Three electric heaters lie along the floor of a 950 °C furnace. Each is a coil on a ceramic tube that is pushed in from the rear, and its front end has to find its support unseen. Zero is on the hearth, below the tube's axis, at the front wall; lengths run rearward.

- Tube: Ø32.5, underside at height 12. Its bare front end stands at 10 and moves up to 6.5 towards the wall as it heats.
- The coil, Ø39, begins at 64.
- The tube may arrive several millimetres too low.
- Beside one of the heaters, air holes in the hearth leave a strip only 85 wide.
- Load: half a heater, about 8 N. The part is live-side insulation, since the wire is at up to 230 V.
- It is cemented to brick.
- 45 a year; a simple die is allowed.

The fitter can't see the front end of the tube, so the support has to guide it in. I make a block with a half-round trough and a funnel at its rear end. The funnel widens the trough by 8 mm all round over its last 8 mm, so a tube that comes in up to 8 too low still climbs into place.

The trough is Ø34.5, 2 mm wider than the tube, and lies 12 mm above the hearth. It is open at the top, because the heater's weight keeps the tube down. The block is 50 long. The tube's end stays 10 mm off the wall for its growth, which leaves 32 mm of it on the straight seat, and the coil begins 14 mm behind the block.

At 66 wide it leaves 9.5 mm to the air holes on each side.

Ceramic C410 insulates and stands the heat. The trough runs straight through, so the block can be pressed along it in a simple die and then fired.

CAD program (CadQuery, mm):

```python
"""Hearth carrier. Zero is on the trough's axis at the front wall, y points up and z to the rear; the hearth lies at y = -29.25."""

import cadquery as cq

CASE_Z0 = 650
FLOOR_T = 3
FLOOR_TOP = CASE_Z0 + FLOOR_T
FLOOR_BOARD = 40
HEARTH_BOARD = 50
HEARTH_FACING = 6
BRICK_H = 30
BED_Z = FLOOR_TOP + FLOOR_BOARD
HEARTH_Z = BED_Z + HEARTH_BOARD + HEARTH_FACING + BRICK_H
WIRE = 3
COIL_R = 18
TUBE_SEAT = 34.5
CARRIER_D = 66
HEARTH_CARRIER_L, HEARTH_CARRIER_FUNNEL = 50, 8
HEATER_TUBE_PLAY = 0.5
HEATER_TUBE_D = 2 * COIL_R - WIRE - HEATER_TUBE_PLAY
SEAT_LIFT = (TUBE_SEAT - HEATER_TUBE_D + HEATER_TUBE_PLAY) / 2
FLOOR_COIL_Z = 807


def block(x0, x1, y0, y1, z0, z1):
    return (
        cq.Workplane("XY", origin=(x0, y0, z0))
        .box(x1 - x0, y1 - y0, z1 - z0, centered=False)
    )


def turned(profile):
    """Revolves a list of (radius, z) about z."""
    return cq.Workplane("XZ").polyline(profile).close().revolve(360, (0, 0, 0), (0, 1, 0))


def tube_seat(length, funnel):
    """Takes the bare front end of a heater's tube; the funnel finds it as it is pushed in from the rear."""
    return turned([(0, 0), (TUBE_SEAT / 2, 0), (TUBE_SEAT / 2, length - funnel), (TUBE_SEAT / 2 + funnel, length), (0, length)])


def make_hearth_carrier():
    return (
        block(-CARRIER_D / 2, CARRIER_D / 2, HEARTH_Z - FLOOR_COIL_Z - SEAT_LIFT, 0, 0, HEARTH_CARRIER_L)
        .cut(tube_seat(HEARTH_CARRIER_L, HEARTH_CARRIER_FUNNEL))
    )


result = make_hearth_carrier()
```
